Two stacked sections of a 10 kV winding must be joined at their innermost turns. This conductor makes the joint, and is later cast in resin with them.

1. The sections' facing ends are 16 mm apart. Datum: the middle of that gap.
2. The innermost layer of each is copper strip, 1.9 thick across the winding and 2.8 high. The part meets both on a straight side of the coil.
3. A pocket in the spacer between the sections gives room 70 long, 16 high and 10 deep, measured from the innermost layer's bore face.
4. Current: 13.3 A continuously, and 175 A for 2 s in a short circuit, at up to 155 °C.
5. The joints must be permanent and free of sharp points.

Yearly need: 3,600.

The simplest conductor is a length of the winding's own strip, 2.8 x 1.9. It has the same section as the turns, so it is no hotter than they are: 2.5 A/mm² continuously. In a short circuit 175 A gives 33 A/mm², which warms it by about 16 K in 2 s.

It is 60 long and cranked by 13.2, so that one foot lies on the end of the lower section and the other against the upper one. About 16 mm of each foot is straight. Brazed over a width of 1.9, that is 30 mm² of joint for a 5.3 mm² conductor.

The crank is bent on edge, which keeps the part only 1.9 deep and flush with the innermost layer. With an inside radius of 6 the outer edge stretches by 2.8 / 14.8 = 19%, which soft copper takes. Tumbling after bending rounds the cut ends, since a burr would concentrate the field.

The part in CadQuery (millimetres):

```python
"""Section jumper. A length of the winding strip, from the first turn of one section to that of the next."""

import math

import cadquery as cq

HV_STRIP = (2.8, 1.9)
SECTION_H = 110
SECTION_Z = (-193, -67, 67, 193)
JUMPER_L, JUMPER_FOOT, JUMPER_BEND = 60, 18, 6
SECTION_GAP = SECTION_Z[3] - SECTION_Z[2] - SECTION_H

end, level = JUMPER_L / 2, (SECTION_GAP - HV_STRIP[0]) / 2
radius = JUMPER_BEND
width = HV_STRIP[1]
thickness = HV_STRIP[0]

# Side profile with sharp corners, mitred at the two bends
bend = end - JUMPER_FOOT
half = thickness / 2
mitre = half * math.tan(math.atan2(level, bend) / 2)
profile = [
    (-end, -level - half),
    (-bend + mitre, -level - half),
    (bend + mitre, level - half),
    (end, level - half),
    (end, level + half),
    (bend - mitre, level + half),
    (-bend - mitre, -level + half),
    (-end, -level + half),
]

result = (
    cq.Workplane("YZ")
    .polyline(profile)
    .close()
    .extrude(width / 2, both=True)
    # Inside of the bends
    .edges("|X")
    .filter(lambda e: abs(e.Center().y) < end - 1 and abs(e.Center().z) < level)
    .fillet(radius)
    # Outside of the bends
    .edges("|X")
    .filter(lambda e: abs(e.Center().y) < end - 1 and abs(e.Center().z) > level)
    .fillet(radius + thickness)
)
```
